Upper half of a drone's battery case. The owner handles the pack bare, so it must not come open, and it needs a hold for the fingers at the tail.

Datum: the pack's front face, centreline and the joint with the tray, mm. The tray is 30 wide and 76.5 long, with 1 mm walls and 1.6 corners. Its rim carries a weld ridge 0.5 wide and 0.3 high, and tabs that stand up 0.15 inside the lid's walls locate the lid. The pack slides into a tunnel 30.6 wide, but only 30.3 between two guide ribs 10 from the front, with its roof at least 9.5 above the joint. The tunnel ends 73 from the front.

Inside lies a soft lithium cell of 31 g, taped to the tray, 26 wide, from 16.1 to 69.1 aft, its top 7.5 above the joint. It must stay put in a 1 m fall, and its leads cross its front end just above the joint. A socket at x −7, 1.1 to 7.1 aft, has its top at 3.1 and must be kept down. The front wall needs openings for the plug's blades (6.4 wide, up to 2.1, x −7), a USB plug (8.4 wide, up to 1.1, x 5.8) and a lamp's light (x 11.7).

Yearly number: 100,000.

A case that must stay shut is best welded, so the lid is ABS and joins the tray ultrasonically along its 1 mm rim. Screws or snaps would invite an owner to open it.

The lid stands 9.4 mm high with a 1 mm wall, which leaves 0.9 mm above the cell for swelling. Two walls across the lid stand 0.3 mm from the cell's ends, to hold it in a fall. They stop 2.7 mm above the joint, and the leads pass through that gap. Three ribs 1 mm thick, at x −7, 0 and 7, join each of them to the end wall beyond it. If a 1 m fall is stopped within 1 mm, the cell presses with about 300 N, some 165 N of it on the lid, and the tape aside, that would bend a wall without ribs to about 90 MPa, twice what ABS bears. With them, at most 6.5 mm of the 1 mm wall stands free between supports. The 165 N, spread over 26 × 4.8 mm, is 1.32 MPa, and bends it to about 1.32 × 6.5² / 2 = 28 MPa. The front rib at x −7 ends 0.1 mm above the socket and holds it down.

The three openings in the front wall run up from the joint, so they are plain notches and need no slides.

At the tail, beyond the tunnel's end, a lip 1.4 mm thick at the joint and 1.2 mm at its top stands out 1.2 mm at the sides and top. That is all the fingers get, but it adds no length.

The part in build123d (millimetres):

```python
"""Pack lid, placed as in the drone: the pack's front face is at y = -27, the joint with the tray at z = 14.5, and +Y runs aft."""

import math
from functools import cache
from build123d import *

THIN_WALL = 1.0
DRAFT = 0.6  # ribs, notches and lip
PACK_HALF = 15
PACK_FRONT = -27
PACK_REAR = 49.5
PACK_FLOOR = 6.5
PACK_SPLIT = 14.5
PACK_TOP = 23.9
PACK_CHAMFER, PACK_HEEL, PACK_TAIL_Z, PACK_LIP = 1.5, 40.6, 13.8, 1.2
CELL_SIZE = (26, 53, 11.5)
CELL_FRONT = -10.9
CELL_PLAY = 0.3
LEAD_SLOT = 2.7  # between the two halves of the bulkhead
PLUG_X = -7
PLUG_Z = 11.6
PLUG_SIZE = (9, 4, 6)
PLUG_PITCH = 4
CHARGER_AT = (5.8, -19.1)
USB_WIDTH = 8.4
CHARGER_LAMP_X = 5.9


def slope(angle):
    return math.tan(math.radians(angle))


def rect(x0, x1, y0, y1, r=0):
    return [(x0, y0, r), (x1, y0, r), (x1, y1, r), (x0, y1, r)]


def pad(at, width, length, r=0):
    return rect(at[0] - width / 2, at[0] + width / 2, at[1] - length / 2, at[1] + length / 2, r)


def corners(points):
    """Each corner of a closed outline: its place, the directions into and out of it, and its radius."""
    spots = [Vector(p[0], p[1]) for p in points]
    for k, p in enumerate(points):
        yield spots[k], (spots[k] - spots[k - 1]).normalized(), (spots[(k + 1) % len(spots)] - spots[k]).normalized(), p[2] if len(p) > 2 else 0


def inset(points, by):
    """A closed outline moved inward; its corner radii follow."""
    turn = math.copysign(1, sum(a[0] * b[1] - a[1] * b[0] for a, b in zip(points, [*points[1:], points[0]])))
    out = []
    for p, a, b, r in corners(points):
        q = p + Vector(0, 0, turn).cross(a + b) * (by / (1 + a.dot(b)))
        out.append((q.X, q.Y, r and max(r - by * math.copysign(1, turn * a.cross(b).Z), 0.15)))
    return out


def outline(points, plane=Plane.XY):
    """A sketch from corners (a, b) or (a, b, radius)."""
    runs = []
    for p, a, b, r in corners(points):
        half = math.radians(a.get_angle(b)) / 2
        reach = r * math.tan(half)
        runs.append((p - a * reach, r and p + (b - a).normalized() * (r / math.cos(half) - r), p + b * reach, r))
    edges = []
    for (start, middle, end, r), following in zip(runs, [*runs[1:], runs[0]]):
        if r:
            edges.append(Edge.make_three_point_arc(*map(plane.from_local_coords, (start, middle, end))))
        if (following[0] - end).length > 1e-5:
            edges.append(Edge.make_line(*map(plane.from_local_coords, (end, following[0]))))
    return Face(Wire(edges))


def ruled(*sketches):
    return Solid.make_loft([s.outer_wire() for s in sketches], ruled=True)


def prism(points, root, tip, draft=DRAFT, plane=Plane.XY):
    """An extrusion that narrows from its root to its tip by the draft."""
    if not draft:
        return Solid.extrude(outline(points, plane.offset(root)), plane.z_dir * (tip - root))
    return ruled(outline(points, plane.offset(root)), outline(inset(points, abs(tip - root) * slope(draft)), plane.offset(tip)))


def across(points, x0, x1, draft=0):
    """An outline in (y, z), extruded along X."""
    return prism(points, x0, x1, draft, Plane.YZ)


def pack_plan(by=0):
    return inset(rect(-PACK_HALF, PACK_HALF, PACK_FRONT, PACK_REAR, 1.6), by)


def pack_skin(wall, lid=False):
    """Tray or lid, from their joint to the floor or the top; only the lid is made here."""
    if lid:
        return prism(pack_plan(wall), PACK_SPLIT, PACK_TOP - wall, 1)
    side = [(PACK_FRONT - 3, PACK_FLOOR + PACK_CHAMFER + 3), (PACK_FRONT + PACK_CHAMFER, PACK_FLOOR), (PACK_HEEL, PACK_FLOOR),
            (2 * PACK_REAR - PACK_HEEL, 2 * PACK_TAIL_Z - PACK_FLOOR), (PACK_FRONT - 3, PACK_TOP)]
    return prism(pack_plan(wall), PACK_SPLIT, PACK_FLOOR - 1, 1) & across(inset(side, wall), -20, 20)


def pack_ports():
    """Openings in the front wall: for the plug's blades, for the USB micro-B plug, and for the charge lamp."""
    ports = [(PLUG_X, PLUG_PITCH + 2.4, (1, 5)), (CHARGER_AT[0], USB_WIDTH, (0.5, 4)), (CHARGER_AT[0] + CHARGER_LAMP_X, 1.2, (0.8, 3.3))]
    return [prism(pad((x, PACK_FRONT), width, 2.6), PACK_SPLIT, PLUG_Z + z, DRAFT) for x, width, ends in ports for z in ends]


def cell_walls():
    """Plans of the walls across the pack that hold the cell in a crash: the bulkhead ahead of it, and the stop behind."""
    front, rear = CELL_FRONT - CELL_PLAY, CELL_FRONT + CELL_SIZE[1] + CELL_PLAY
    return [rect(-PACK_HALF, PACK_HALF, y, y + THIN_WALL) for y in (front - THIN_WALL, rear)]


@cache
def make_pack_lid():
    ribs = [prism(plan, PACK_SPLIT + LEAD_SLOT, PACK_TOP, -DRAFT) for plan in cell_walls()]
    for x in (PLUG_X, 0, -PLUG_X):  # back both walls from the lid's ends; the front one at the plug also holds the socket down
        ribs += [prism(rect(x - 0.5, x + 0.5, PACK_FRONT, CELL_FRONT - 1), PLUG_Z + PLUG_SIZE[2] + 0.1, PACK_TOP, -DRAFT),
                 prism(rect(x - 0.5, x + 0.5, CELL_FRONT + CELL_SIZE[1] + 1, PACK_REAR), PACK_SPLIT + LEAD_SLOT, PACK_TOP, -DRAFT)]
    lip = prism(rect(-PACK_HALF - PACK_LIP, PACK_HALF + PACK_LIP, PACK_REAR - 1.4, PACK_REAR, 0.5), PACK_SPLIT, PACK_TOP + PACK_LIP)
    with BuildPart() as lid:
        add(pack_skin(0, lid=True))
        fillet(lid.edges().group_by(Axis.Z)[-1], 1)
        add(lip)  # for the fingers that draw the pack
        add(pack_skin(THIN_WALL, lid=True) - ribs, mode=Mode.SUBTRACT)
        add(pack_ports(), mode=Mode.SUBTRACT)
    return lid.part


result = make_pack_lid()
```
